The top of the chair's pump has moving parts that hair and fingers must stay out of. Please design its cover, which is in full view and wiped daily with disinfectant.

Datum: the axis and top edge of the pump's 80 mm tube.

- A collar, 79 mm across, stands 5 mm above the tube.
- The head's flat top is 79 mm up. From 30.5 mm behind the axis it falls backward at 36°. Behind the tube the head is up to 44 mm wide, starts 5 mm up and reaches 62 mm behind the axis.
- A 26 mm post rises and turns 15 mm behind the axis.
- A 20 mm cross shaft, 27 mm up and 46 mm behind, sticks out on both sides. It is already in place when the cover goes on from above.
- The linkage on the shaft is 59 mm wide and reaches 58 mm behind the axis.
- There is an M4 tapped hole in the head's top, 8.5 mm to the left and 2.5 mm ahead of the axis.
- The seat comes down to 93 mm.

2,000 a year.

The shape joins a round front over the tube to a box over the shaft, which suits one injection moulding. ABS takes chrome plating, to match the tube and wipe clean. The wall is 2 mm throughout.

The round part is 83.5 mm across outside and slips over the collar with 0.25 mm a side. The box is 67 mm wide and ends 66 mm behind the axis, which clears the linkage and leaves 2 mm behind the head. Its back slopes at 36° with the head. The cover rests on the head's top, so it ends 81 mm up and leaves 12 mm under the lowered seat.

Since the shaft is there first, its two openings are slots, 21 mm wide and open at the bottom. They flare by 3°, so the mould's halves can shut against each other there without side cores. Left open under the shaft, some 16 mm high, they would let a fingertip in. Fingers and hair could also come up from below: the box has to pass over the linkage, so it can have no floor of its own, and some 9 mm would stand open on each side of the head.

A second ABS part, moulded on its own, closes both. The program draws it as "floor", apart from the cover. It is a 2 mm floor round the back of the tube, with a tongue up each slot. The tongue is hollowed to run 0.5 mm under the shaft and rises a little on both sides of it. The widest gap left is some 2 mm, beside the shaft, which is too narrow for a fingertip. A few loose hairs could still slip in there, but the shaft only rocks with the pedal and doesn't wind them up. The floor goes in from below once the cover is on, with 0.3 mm round it, and an M4 screw holds it against the head's underside. The head's designer is asked for the hole there: M4, tapped 8 mm deep, 52 mm behind the axis. The tongues show, so this part is chromed too.

The walls have 1° of draft and the cover's outer edges a 3 mm radius. The post passes through a 27.5 mm hole, and one M4 screw holds the cover down.

CAD program (CadQuery, mm):

```python
"""Head cover.

z runs up from the cover's foot, 0.5 mm above the tube's top edge, and y runs forward from the tube's axis.
TUBE_Z, SHAFT_Z, HEAD_Z and CAP_Z are heights above the ground.
The result is the cover. The floor that closes it behind the tube is a second part, drawn where it is fitted.
"""

from math import radians, tan
import cadquery as cq

DRAFT = 1
SHUT_OFF = 3
TUBE_D, TUBE_Z = 80, 117
TUBE_L = 140
RAM_Y, SHAFT_Y, SHAFT_Z = -15, -46, 284
HEAD_SPIGOT_H = 14
COLLAR_TOP, TOWER_TOP = 19, 93
CAP_D, CAP_Z, CAP_WALL, CAP_ROUND, CAP_HOLE, CAP_SLOT = 83.5, 257.5, 2, 3, 27.5, 21
BOX_W, BOX_Y, BOX_SLOPE_Y, BOX_SLOPE = 67, -66, -34, 36
CAP_SCREW_AT = (-8.5, 2.5)
FLOOR_GAP, FLOOR_SCREW_Y = 0.3, -52
TONGUE_DOWN = 5  # from the shaft's axis to the tongues' tips
HEAD_Z = TUBE_Z + TUBE_L - HEAD_SPIGOT_H
CAP_H = HEAD_Z + TOWER_TOP + CAP_WALL - CAP_Z


def sloped(y, z):
    """The plane that falls from this edge toward the shaft's end of the head."""
    return cq.Workplane("XY", origin=(0, y, z)).transformed(rotate=(BOX_SLOPE, 0, 0))


def cap_form(inset=0):
    """The solid under the head cover's skin."""
    h = CAP_H - inset
    r = CAP_D / 2 - inset
    box = (
        cq.Workplane("XY")
        .center(0, (BOX_Y + inset) / 2)
        .rect(BOX_W - 2 * inset, -BOX_Y - inset)
        .extrude(h, taper=DRAFT)
    )
    cone = cq.Workplane(obj=cq.Solid.makeCone(r, r - h * tan(radians(DRAFT)), h))
    above = sloped(BOX_SLOPE_Y, CAP_H).workplane(offset=-inset).rect(200, 200).extrude(100)
    return (
        box.union(cone)
        .cut(above)
        .edges()
        .filter(lambda e: e.Center().z > 1 and not (e.Center().y > -1 and e.geomType() == "LINE"))
        .fillet(CAP_ROUND - inset)
    )


def cap_openings():
    r = CAP_SLOT / 2
    z = SHAFT_Z - CAP_Z
    foot = r + z * tan(radians(SHUT_OFF))
    openings = (  # slots that slip over the shaft
        cq.Workplane("YZ")
        .moveTo(SHAFT_Y - foot, 0)
        .lineTo(SHAFT_Y - r, z)
        .threePointArc((SHAFT_Y, z + r), (SHAFT_Y + r, z))
        .lineTo(SHAFT_Y + foot, 0)
        .close()
        .extrude(BOX_W, both=True)
    )
    for at, d in (((0, RAM_Y), CAP_HOLE), (CAP_SCREW_AT, 4.5)):
        openings = openings.union(
            cq.Workplane("XY", origin=(*at, CAP_H)).circle(d / 2).extrude(2 * CAP_WALL, both=True)
        )
    return openings


def cap_floor():
    """The floor behind the tube, with a tongue up each slot to the shaft."""
    z = SHAFT_Z - CAP_Z
    tip = z - TONGUE_DOWN
    foot = HEAD_Z + COLLAR_TOP - CAP_Z - CAP_WALL  # the floor's top lies against the head's underside
    half, back = (s - CAP_WALL - FLOOR_GAP for s in (BOX_W / 2, -BOX_Y))
    floor = (
        cq.Workplane("XY", origin=(0, 0, foot))
        .center(0, -back / 2)
        .rect(2 * half, back)
        .extrude(CAP_WALL)
        .edges("|Z and <Y")
        .fillet(CAP_ROUND - CAP_WALL)
    )
    for y, r in ((0, TUBE_D / 2 + FLOOR_GAP), (FLOOR_SCREW_Y, 2.25)):  # the tube, and an M4 screw
        floor = floor.cut(cq.Workplane("XY", origin=(0, y, 0)).circle(r).extrude(CAP_H))
    wide, narrow = (CAP_SLOT / 2 - FLOOR_GAP + (z - h) * tan(radians(SHUT_OFF)) for h in (foot, tip))
    shaft = cq.Workplane("YZ").center(SHAFT_Y, z).circle(CAP_SLOT / 2).extrude(BOX_W, both=True)
    filling = (  # what the slots take, hollowed under the shaft
        cq.Workplane("YZ")
        .polyline([(SHAFT_Y - wide, foot), (SHAFT_Y - narrow, tip), (SHAFT_Y + narrow, tip), (SHAFT_Y + wide, foot)])
        .close()
        .extrude(BOX_W, both=True)
        .cut(shaft)
    )
    thick = CAP_WALL + FLOOR_GAP  # at the foot, where the tongue runs into the floor's edge
    for side in (1, -1):
        x = side * (BOX_W / 2 - FLOOR_GAP - thick / 2)
        wall = cq.Workplane("XY", origin=(x, SHAFT_Y, foot)).rect(thick, BOX_W).extrude(z, taper=DRAFT)
        floor = floor.union(wall.intersect(filling))
    return floor


floor = cap_floor()  # the second part, moulded on its own
result = cap_form().cut(cap_form(CAP_WALL)).cut(cap_openings())
```
